This piece sits in the mouth of a square beam tube and carries one end of a hip's sideways hinge on a load-carrying leg exoskeleton. The tube is 30 mm outside with 1.5 mm walls.

Datum: centre of the tube's mouth, z into the tube.
- A flanged plain bush, 14 mm outside and 11 long, goes in on the axis with its flange on the mouth. It holds a 12 mm hinge pin.
- M5 screws come through both upright tube walls at z = 17 and 36, 8 mm above and below the axis. They reach at least 7.5 mm inside the wall.
- From z = 43 an end cap fills the tube.

Standing on one leg puts about 1.4 kN upward on the two screws at z = 17 on one side, and 1.2 kN downward on the pin. Expect dust and sweat. We need 40 a year.

The screws must find solid metal inside a thin tube, so this is a block that fills the bore, milled from 6061-T6. It is drawn 26.7 mm square, 0.3 under the nominal 27, with 1.5 mm corner radii to clear the tube's corners. An extruded tube's bore can stray from 27 by more than that 0.3, so measure each lot of tube and mill the plug 0.3 under its bore. Its far end is chamfered by 0.5 mm for entry.

At 42 mm long it stops short of the end cap and leaves 3.5 mm beyond the rear screws' threads. The bush seat is 14 mm and 13 deep, so the 11 mm bush never bottoms. The pin presses the bush with 1,200 / (12 x 11) = 9 MPa, which is light.

The four M5 holes are tapped right across, so one drilling serves the screws from both sides. With the plug's 0.3 mm of play all on one side, at least 7.2 mm of thread holds there. That is 1.4 diameters, still enough for these screws, which are loaded in shear. A 9 mm bore runs on to the far end. It saves about 5 g and leaves 1 mm of metal beside the threads.

The part in CadQuery (millimetres):

```python
"""Trunnion plug."""

import cadquery as cq

TUBE = 30
WALL = 1.5
PLUG = TUBE - 2 * WALL - 0.3
LEAD_IN, MOUTH = 0.5, 0.4  # chamfers of shafts and of bores
BUSH_SEAT = 14
PLUG_LENGTH, PLUG_SCREWS, PLUG_SCREW_Z, PLUG_BORE, TRUNNION_BUSH = 42, (17, 36), 8, 9, 11


def make_trunnion_plug():
    screws = (
        cq.Workplane("XZ")
        .pushPoints([(s * PLUG_SCREW_Z, z) for z in PLUG_SCREWS for s in (-1, 1)])
        .circle(5 / 2)
        .extrude(PLUG, both=True)
    )
    return (
        cq.Workplane("XY")
        .rect(PLUG, PLUG)
        .extrude(PLUG_LENGTH)
        .edges("|Z")
        .fillet(1.5)
        .faces(">Z")
        .edges()
        .chamfer(LEAD_IN)
        .faces("<Z")
        .workplane(origin=(0, 0, 0))
        .cboreHole(PLUG_BORE, BUSH_SEAT, TRUNNION_BUSH + 2)
        .faces("<Z")
        .edges(cq.selectors.RadiusNthSelector(-1))
        .chamfer(MOUTH)
        .cut(screws)
    )


result = make_trunnion_plug()
```
